Behind this door in a robot's side wall lies a 35 g battery, 25.5 x 16 mm in section, whose end is 9.5 mm inside the wall's outer face. The datum is the battery's centre, in that face. The doorway is 26.3 mm wide and runs from 9 mm below to 32 mm above; its top corners are cut by 8 mm, and a nose on the front edge reaches 6.7 mm further. The wall is 1.8 mm thick. A boss with a 1.6 mm hole stands 15.85 mm in front of the datum, 3.4 mm behind the outer face. The door must press a foam pad, 10 x 8 x 2.5 mm, on the battery and let its two 1.5 mm leads rise from above the pad, 7 mm to the front. On their way they pass a circuit board, 10.6 to 12.2 mm above the datum, whose edge is 4 mm behind the outer face. A wheel turns 3 mm outside the wall, and a shoulder 0.7 mm outside it, over the top 2 mm of the doorway. The door is opened only to renew the battery, with the wheel swung down and the arm raised forward, clear of the doorway. 150 a year.

The wheel and the shoulder rule out anything that stands proud, so the door is flush, with its screw head sunk. It is 3.4 mm thick, which lets it rest on the boss and leaves 1.6 mm under the head.

One screw is enough because the rear edge has a tongue, 2.2 mm long, that hooks behind the wall. The door goes in at an angle, tongue first, and swings shut.

A block on the inside reaches 7.7 mm from the outer face. That leaves 1.8 mm for the 2.5 mm pad, so it is squeezed by 0.7 mm and keeps the battery from rattling. A groove 6 mm wide above the block, toward the front, lets the leads rise. It is 1.6 mm deep, which gives them 2.2 mm beside the board's edge; without it they would have 0.6 mm.

It is a PLA print made upright on its lower edge. The layers then run from the screw into the tongue, so the pad's push doesn't split them. The block's underside slopes to suit.

The part in build123d (millimetres):

```python
"""Battery door. The origin is the datum; x runs to the rear, y down and z into the robot."""

from build123d import *

WALL = 1.8
SLIP = 0.2
CLEAR_D = 2.4
SINK_D, SINK = 4.8, 1.8  # counterbore for a 2 mm pan head
BOSS_D = 5.4
TORSO_W, TORSO_H = 64, 71
SEAT_T = SINK + 1.6  # wall round a sunk screw
BATTERY_L, BATTERY_W, BATTERY_H = 45, 25.5, 16
BATTERY_AT = (-BATTERY_L / 2, 5, WALL + 4)  # middle of its far end's lower edge, from the middle of the torso's underside, with z up
PAD_L, PAD_W, PAD_T, PAD_SQUEEZE = 10, 8, 2.5, 0.7
BAY_W = BATTERY_W + 4 * SLIP
BAY_H = BATTERY_H + 2
DOOR_NOSE = 6.7
DOOR_HIP = 8
DOOR_SCREW = -(BAY_W + BOSS_D) / 2
DOOR_EAVES = 24
TONGUE_L = 2.2
TONGUE_H = 24
DOOR_LEAD_X, DOOR_LEAD_W = -7, 6
DOOR_STOP = TORSO_W / 2 - BATTERY_AT[0] - BATTERY_L - PAD_T + PAD_SQUEEZE
UP = (Align.CENTER, Align.CENTER, Align.MIN)
CUT = Mode.SUBTRACT


def block(x, y, z, mode=Mode.ADD):
    """A box between two limits on each axis."""
    with Locations((min(x), min(y), min(z))):
        Box(abs(x[1] - x[0]), abs(y[1] - y[0]), abs(z[1] - z[0]), align=Align.MIN, mode=mode)


def about(width, middle=0):
    return middle - width / 2, middle + width / 2


def bore(d, start, way, depth):
    with Locations(Plane(start, z_dir=way)):
        Cylinder(d / 2, depth, align=UP, mode=CUT)


def door_outline(play=0):
    """The doorway's outline, less play all round: it has a nose for the door's screw, and a hipped top, over which the wall prints without support."""
    half, high, ridge = BAY_W / 2, BAY_H / 2, -DOOR_EAVES - DOOR_HIP
    with BuildSketch() as outline:
        Polygon((half, high), (half, -DOOR_EAVES), (half - DOOR_HIP, ridge), (DOOR_HIP - half, ridge), (-half, -DOOR_EAVES), (-half, -high),
                (-half - DOOR_NOSE, DOOR_NOSE - high), (-half - DOOR_NOSE, high - DOOR_NOSE), (-half, high), align=None)
        if play:
            offset(amount=-play, kind=Kind.INTERSECTION)
    return outline.sketch


# Flush in the left side; it is opened only to renew the battery, with the wheel swung down and the arm raised
edge, low = BAY_W / 2 - SLIP, PAD_W / 2
with BuildPart() as door:
    extrude(door_outline(SLIP), SEAT_T)
    # A tongue hooks behind the wall, opposite the screw
    with BuildSketch(Plane.XY.offset(WALL + SLIP / 2)):
        Polygon((edge, low + TONGUE_L), (edge + TONGUE_L, low), (edge + TONGUE_L, low - TONGUE_H), (edge, low - TONGUE_H), align=None)
    extrude(amount=SEAT_T - WALL - SLIP / 2, dir=(0, 0, 1))
    # Seat of the foam pad, and a groove in which the battery's leads pass the board
    with BuildSketch(Plane.YZ):
        Polygon((-low, SEAT_T), (low + DOOR_STOP - SEAT_T, SEAT_T), (low, DOOR_STOP), (-low, DOOR_STOP), align=None)
    extrude(amount=PAD_L / 2, both=True)
    block(about(DOOR_LEAD_W, DOOR_LEAD_X), (-TORSO_H, -low - 1), (WALL, SEAT_T), CUT)
    bore(CLEAR_D, (DOOR_SCREW, 0, 0), (0, 0, 1), SEAT_T)
    bore(SINK_D, (DOOR_SCREW, 0, 0), (0, 0, 1), SINK)

result = door.part
```
